The tail boom of a drone gets its strength from a carbon tube, and this left skin only gives it a smooth outside, 735 mm long, tapering from 80 mm wide and 88 mm high at the fuselage to 42 by 37 mm at the tail. It meets a right-hand skin on the centre plane and is glued to fittings inside at both ends; measured aft from its front edge, a screw pocket 74 mm long and 23 mm high begins at 15 mm, 2 mm below the propeller axis, two 6 mm fin pins leave the top on the centre plane at 565 and 615 mm with a cable at 590 mm and a 4 mm rudder post at 657 mm, and a 7 mm screw head comes through the side at 727 mm, 3 mm above the axis. It sees hands, rain and sun, and 300 are needed a year.

With no bending to carry, the skin can be thin. I form it from polycarbonate and leave 0.9 mm, which takes knocks from hands without cracking, and paint it against the sun. A formed sheet needs only one simple tool.

Because the boom is split on its centre plane, the half has no undercut and lifts off the tool. Each skin stops 0.08 mm short of the plane, which leaves room for the glue between the two.

All openings are cut after forming. The pocket's outline has a round rear end and small front corners. The holes on top are half circles, completed by the other skin: 6.4 mm round the fin pins, 5 mm for the cable and for the post, which must turn freely. The hole in the side is 9 mm, so the 7 mm screw head passes and can be reached with the skin in place.

CAD program (build123d, mm):

```python
"""Left boom half. The origin is the drone's nose on the propeller axis, with x to the left, y aft and z up; the skin's front edge lies at y = 965."""

import functools
import math
from bisect import bisect
from build123d import *

HULL = [
    (0, 27.5, -27.5, 27.5, 0, 2, 2), (3, 33, -37, 33, -1, 2.1, 2), (10, 41, -49, 39, -2, 2.3, 2),
    (25, 50, -66, 46, -5, 2.4, 2.1), (60, 58, -93, 57, -12, 2.5, 2.2), (120, 62, -120, 72, -17, 2.6, 2.3),
    (220, 63, -142, 88, -18, 2.7, 2.5), (320, 63, -149, 94, -18, 2.8, 2.8), (450, 63, -148, 94, -17, 2.8, 3.2),
    (570, 63, -141, 87, -15, 2.8, 3.2), (680, 63, -132, 69, -12, 2.7, 3), (760, 60, -118, 55, -9, 2.6, 2.8),
    (820, 53, -92, 48, -6, 2.6, 2.4), (880, 47, -67, 43, -3, 2.6, 2.1), (1000, 38, -45, 37, 0, 2.4, 2),
    (1200, 31, -29, 33, 2, 2.2, 2), (1450, 27, -21, 30, 4, 2.2, 2), (1620, 24, -16, 29, 6, 2.1, 2),
    (1700, 21, -11, 26, 6, 2, 2),
]
BOOM_WALL = 0.9
BOOM_JOINT, TAIL_END, SKIN_SEAM = 965, 1700, 0.08  # each skin stands back from its seam by half a glue line
POCKET_Y, POCKET_Z, POCKET_LENGTH, POCKET_HEIGHT = 980, -2, 74, 23  # boom screw pockets
RUDDER_Y = 1622
RUDDER_ROD_D = 4
FIN_PINS = ((1530, 150), (1580, 250))
FIN_PIN_D = 6
FIN_CABLE_Y = 1555
ELEVATOR_AT = (0, 1692, 3)


def between(rows, at, warp=float):
    """The row at any place, on curves that pass through the given rows and never overshoot them."""
    keys = [warp(r[0]) for r in rows]
    rates = [[(v - u) / (q - p) for u, v in zip(a[1:], b[1:])] for a, b, p, q in zip(rows, rows[1:], keys, keys[1:])]
    slopes = [rates[0], *([2 * p * q / (p + q) if p * q > 0 else 0 for p, q in zip(a, b)] for a, b in zip(rates, rates[1:])), rates[-1]]
    k = min(max(bisect(keys, warp(at)) - 1, 0), len(rows) - 2)
    h = keys[k + 1] - keys[k]
    t = (warp(at) - keys[k]) / h
    return [(1 + 2 * t) * (1 - t) ** 2 * a + t * (1 - t) ** 2 * h * p + t * t * (3 - 2 * t) * b + t * t * (t - 1) * h * q
            for a, b, p, q in zip(rows[k][1:], rows[k + 1][1:], slopes[k], slopes[k + 1])]


def nose_warp(y):
    """Spreads the stations of the blunt nose."""
    return math.sqrt(y + 4)


@functools.cache
def hull_row(y):
    return between(HULL, y, nose_warp)


def hull_point(y, angle, inset=0):
    """A point of the hull's section; angle runs from -90 at the keel to 90 at the top, and inset is square to the skin."""
    if inset:
        point = hull_point(y, angle)
        normal = (hull_point(y, angle + 1) - hull_point(y, angle - 1)).cross(hull_point(y + 0.5, angle) - hull_point(y - 0.5, angle)).normalized()
        inward = Vector(normal.X, 0, normal.Z)
        return point + inward * (inset / inward.length ** 2)
    half, keel, top, widest, above, below = hull_row(y)
    sin, cos = math.sin(math.radians(angle)), math.cos(math.radians(angle))
    high, power = (top - widest, above) if sin > 0 else (widest - keel, below)
    reach = (abs(sin) ** power + abs(cos) ** power) ** (-1 / power)
    return Vector(half * reach * cos, y, widest + high * reach * sin)


def hull_section(y, inset, skirt):
    points = [hull_point(y, a, inset) for a in range(-90, 91, 10)]
    ways = [Vector(points[1].X, 0, 0), Vector(-points[-2].X, 0, 0)]
    side = Edge.make_spline(points, ways, parameters=list(range(19)), scale=False)
    if skirt is None:
        return Wire([side, side.mirror(Plane.YZ)])
    back = [points[-1], *([points[-1] + (-skirt, 0, skirt / 8), points[0] - (skirt, 0, skirt / 8)] if skirt else []), points[0]]
    return Wire([side, *(Edge.make_line(a, b) for a, b in zip(back, back[1:]))])


@functools.cache
def hull(start, end, inset=0, skirt=None):
    """The hull between two stations. With a skirt it is the left half only, carried that far past the centre plane."""
    stations = [start]
    while stations[-1] < end or len(stations) < 6:
        stations.append(stations[-1] + min(2 + stations[-1] / 8, 18, (end - start) / 5))
    stretch = (end - start) / (stations[-1] - start)
    return Solid.make_loft([hull_section(start + (y - start) * stretch, inset, skirt) for y in stations])


def block(x0, x1, y0, y1, z0, z1):
    return Solid.make_box(x1 - x0, y1 - y0, z1 - z0, Plane((x0, y0, z0)))


def rod(d, start, end):
    way = Vector(end) - Vector(start)
    return Solid.make_cylinder(d / 2, way.length, Plane(start, z_dir=way))


def across_sketch(sketch, x0=-100, x1=100):
    return Solid.extrude(sketch.face().moved(Pos(x0, 0, 0)), (x1 - x0, 0, 0))


def pocket_outline():
    """The side view of a boom screw's pocket."""
    with BuildSketch(Plane.YZ) as outline:
        with Locations((POCKET_Y + POCKET_LENGTH / 2, POCKET_Z)):
            Rectangle(POCKET_LENGTH, POCKET_HEIGHT)
        fillet(outline.vertices().group_by(Axis.X)[-1], POCKET_HEIGHT / 2 - 0.5)
        fillet(outline.vertices().group_by(Axis.X)[0], 3.5)
    return outline.sketch


FIN_HOLES = [*((y, FIN_PIN_D + 0.4) for y, _ in FIN_PINS), (FIN_CABLE_Y, 5), (RUDDER_Y, RUDDER_ROD_D + 1)]
PIVOT_HOLE = 9


def boom_tool(skirt):
    return hull(BOOM_JOINT - 4, TAIL_END + 4, BOOM_WALL, skirt)


@functools.cache
def boom_half():
    with BuildPart() as half:
        add(hull(BOOM_JOINT, TAIL_END, 0, 0))
        add(block(SKIN_SEAM, 100, BOOM_JOINT + SKIN_SEAM, TAIL_END + 1, -200, 200), mode=Mode.INTERSECT)
        add(across_sketch(pocket_outline()), mode=Mode.SUBTRACT)
        add([rod(d, (0, y, 15), (0, y, 40)) for y, d in FIN_HOLES], mode=Mode.SUBTRACT)
        add(boom_tool(2), mode=Mode.SUBTRACT)
    return half.part


with BuildPart() as half:
    add(boom_half())
    add(rod(PIVOT_HOLE, Vector(ELEVATOR_AT), Vector(ELEVATOR_AT) + (30, 0, 0)), mode=Mode.SUBTRACT)

result = half.part
```
